Each ultrasonic probe of a weld crawler rides in a yoke that rocks on a sprung slide. This cross piece joins the yoke's two arms to the rocking pivot.

Measure from the slide's flank, along the pivot axis:

- The pivot is a shoulder screw: 6 mm shoulder for the first 10 mm past the flank, then 9.5 mm of M5 thread. Screwed home, its head leaves the slide 0.2 mm of play.
- The probe presses with up to 22 N, square to the pivot axis, 68.6 mm from the flank.
- Rocking ends at 15° each way. A 3 mm pin, 9 mm to one side of the pivot, does this in a hole in the slide. The pin's side differs between left and right holders.
- The arms are 6 mm thick, stand square to the cross piece, and are each held by one M3 screw. Two lips on each arm, 10.1 mm apart and 3 mm deep, straddle the cross piece and keep the arm from turning. The gap between the arms is 54 mm, and must be adjustable from 40 to 58 mm.
- Wet service; 300 a year.

The probe's push bends the pivot: 22 N × 68.6 mm = 1.5 N m. A thread should not take that. A central block, 26 mm wide, therefore has a reamed 6 mm hole, 10 mm deep, for the screw's shoulder; the M5 thread behind it only pulls.

The hole's floor is milled flat at 10 mm, and only the M5 thread goes on below it. This gives the shoulder's foot a ledge 0.5 mm wide to seat on. A 5.8 mm reaming pilot that runs on below the hole would leave it only 0.1 mm. A tightened screw crushes that, sinks in and clamps the slide, which has only 0.2 mm of play.

From the block a beam of 8 × 10 mm runs out on each side, to 37 mm from the pivot. Two slots, 17 mm long and 3.4 mm wide, let the M3 screws slide. The gap between the arms can then be set from about 32 to 59 mm, which covers the range asked.

There is a pin hole on both sides of the pivot, 7 mm deep, though only one is used. The same bar then fits left and right holders.

The strips beside the slots are only 3.3 mm thick, so I choose 7075-T6. The outline is milled from plate, the slots on edge, and the part is anodised.

The model, in OpenSCAD:

```openscad
// Yoke bar. The cross bar; its slots set the gap between the arms.
//
// y runs along the pivot axis from the slide's middle. The slide's flank is at y = -9.9, and the bar lies beyond it, toward -y.

$fn = 96;

CLEAR_3 = 3.4;
LEAD_IN = 0.3;
STOP_PIN_D = 3;
YOKE_Y = [-30, -22];
YOKE_GAP = 54;
YOKE_ARM_T = 6;
YOKE_STOP_X = 9;
YOKE_STOP_DEPTH = 7;

ARM_X = (YOKE_GAP + YOKE_ARM_T) / 2;
y0 = YOKE_Y[0];
y1 = YOKE_Y[1];
half = ARM_X + 7;
mouth = -10;
thickness = 10;
eps = 0.01;

module profile() {
    offset(r = 1) offset(delta = -1)
        offset(r = -3.2) offset(delta = 3.2)
            polygon([
                [-half, y0], [half, y0], [half, y1], [13, y1],
                [13, mouth], [-13, mouth], [-13, y1], [-half, y1]
            ]);
}

module slot(length, d) {
    hull()
        for (way = [-1, 1])
            translate([way * (length - d) / 2, 0]) circle(d = d);
}

// A fitted bore with a lead-in at its mouth.
module seat(d, depth) {
    rotate_extrude()
        polygon([
            [0, -eps], [d / 2 + LEAD_IN + eps, -eps],
            [d / 2, LEAD_IN], [d / 2, depth], [0, depth]
        ]);
}

// A blind reamed hole, with the pilot that runs on below it.
module reamed(d, depth) {
    seat(d, depth);
    translate([0, 0, depth - eps]) cylinder(d = d - 0.2, h = 0.8 + eps);
}

difference() {
    linear_extrude(thickness, center = true) profile();

    for (way = [-1, 1])
        translate([way * (ARM_X - 4), y1 + eps, 0])
            rotate([90, 0, 0])
                linear_extrude(y1 - y0 + 2 * eps) slot(17, CLEAR_3);

    translate([0, mouth, 0]) rotate([90, 0, 0]) {
        seat(6, 10);  // the pivot screw's shoulder, not its thread, takes the bending; its foot needs the flat floor
        translate([0, 0, -eps]) cylinder(d = 5, h = mouth - y0 + 2 * eps);
    }

    for (way = [-1, 1])
        translate([way * YOKE_STOP_X, mouth, 0])
            rotate([90, 0, 0]) reamed(STOP_PIN_D, YOKE_STOP_DEPTH);
}
```
